Maintenance staff must be able to padlock a breaker handle at OFF, with the cabinet door shut or open. The hasp swings out beside the handle for this and is pushed in at other times.

From the unit's left edge (x), front edge (y, rearward) and underside (z), in mm:
- Pivot pin 6.8 diameter at y 16, z 174, with 3.2 under its head, shared with a wave washer that holds the hasp by friction.
- The frame's face is at x 4, the handle lever at x 7–9.5.
- At OFF the lever runs forward and 35° down from its pivot at y 40, z 102; its upper edge is 8 above that line.
- Both pass through a slot in the front plate, x 3.7–10.7, z 35–169. The plate lies at y −9 to −7. The shut door's face is at y −14.5.
- With the hasp in, the knob sweeps everything beyond 78 from the lever's pivot.
- A nut, 8.7 diameter, at y 17, z 66 may serve as a stop.
- Padlock shackle: 8. A hand on the locked handle puts some 220 N on it.
- Yearly need: 3,000.

A flat plate is enough, because the hasp only swings in its own plane beside the lever. It is laser-cut from 2.5 mm S355, which fits between frame and lever with 0.45 mm to spare at the lever.

Drawn out, the 10 mm eye is centred at y −20, z 76.5. That puts it just ahead of the shut door and 0.5 mm above the lever's edge. An 8 mm shackle pushed to the top of the eye leaves a gap of 2.5 mm at 64 mm from the pivot, so the handle can rise only about 2°. At least 4 mm of steel surrounds the eye.

Swinging the hasp in by 12° takes the eye behind the front plate, so a padlock cannot be fitted there. A fin still stands about 11 mm proud of the door for the fingers, inside the knob's sweep.

Two teeth straddle the frame nut and stop the swing both ways. The outer stop also takes the forward pull of a forced handle.

CAD program (CadQuery, mm):

```python
"""Hasp. The fin beside the lever. Drawn out, it shows its eye just above the lever at OFF, where a padlock bars the handle with the door shut or open.
Its two teeth stop on a nut of the operator frame.
Modelled as pushed in, with the unit's y and z; x = 0 is the hasp's own left face, which lies 4.05 from the unit's left edge."""

from math import cos, radians, sin
import cadquery as cq


def turn(p, angle, about=(0, 0)):
    s, c, u, v = sin(radians(angle)), cos(radians(angle)), p[0] - about[0], p[1] - about[1]
    return (about[0] + u * c - v * s, about[1] + u * s + v * c, *p[2:])


def plus(p, q):
    return (p[0] + q[0], p[1] + q[1], *p[2:])


LINK = 2.5
PIVOT_HOLE = 7
CLINCH = {3: (4.2, 6.3, 1.5), 4: (5.4, 7.9, 2), 5: (6.4, 8.7, 2), 6: (8.7, 11, 4)}  # self-clinching nuts: hole, body, height
HASP_AT = (16, 174)
HASP_SWING = 12
SHACKLE, SHACKLE_AT = 10, (-20, 76.5)                   # the eye for a padlock of up to 3/8 in, with the hasp drawn out
FRAME_SCREWS = [(20, 188), (88, 188), (72, 27), (66, 120), (17, 66)]


def outline(*points):
    """A polygon; a third number rounds that corner."""
    corners = [p[:2] for p in points]
    sketch = cq.Sketch().polygon(corners + corners[:1])
    for p in points:
        if len(p) > 2:
            sketch = sketch.reset().vertices(cq.selectors.NearestToPointSelector((p[0], p[1], 0))).fillet(p[2])
    return sketch.reset()


(y, z), r = FRAME_SCREWS[-1], CLINCH[5][1] / 2
fin = [(-4, 140, 10), (-26, 108, 3), (-24, 101, 2), (-15, 100, 3), (-9, 83, 10)]
near = [(-9, z - 4, 6), (y - r, z - 4, 1), (y - r, z + r + 1, 1.5)]
far = [turn(q, HASP_SWING, HASP_AT) for q in ((y + r, z + r + 1, 1.5), (y + r, z - 3, 1), (y + r + 5, z - 3, 2), (y + r + 5, z + r + 7, 5))]
back = [(5, z + r + 10, 5), (5, 125, 30), *[plus(q, HASP_AT) for q in ((7, -6, 7), (7, 7, 6.5), (-7, 7, 6.5), (-7, -10, 10))]]

result = (
    cq.Workplane("YZ")
    .placeSketch(outline(*fin, *near, *far, *back))
    .extrude(LINK)
    .cut(cq.Workplane("YZ").pushPoints([HASP_AT]).circle(PIVOT_HOLE / 2).extrude(LINK))
    .cut(cq.Workplane("YZ").pushPoints([turn(SHACKLE_AT, HASP_SWING, HASP_AT)]).circle(SHACKLE / 2).extrude(LINK))
)
```
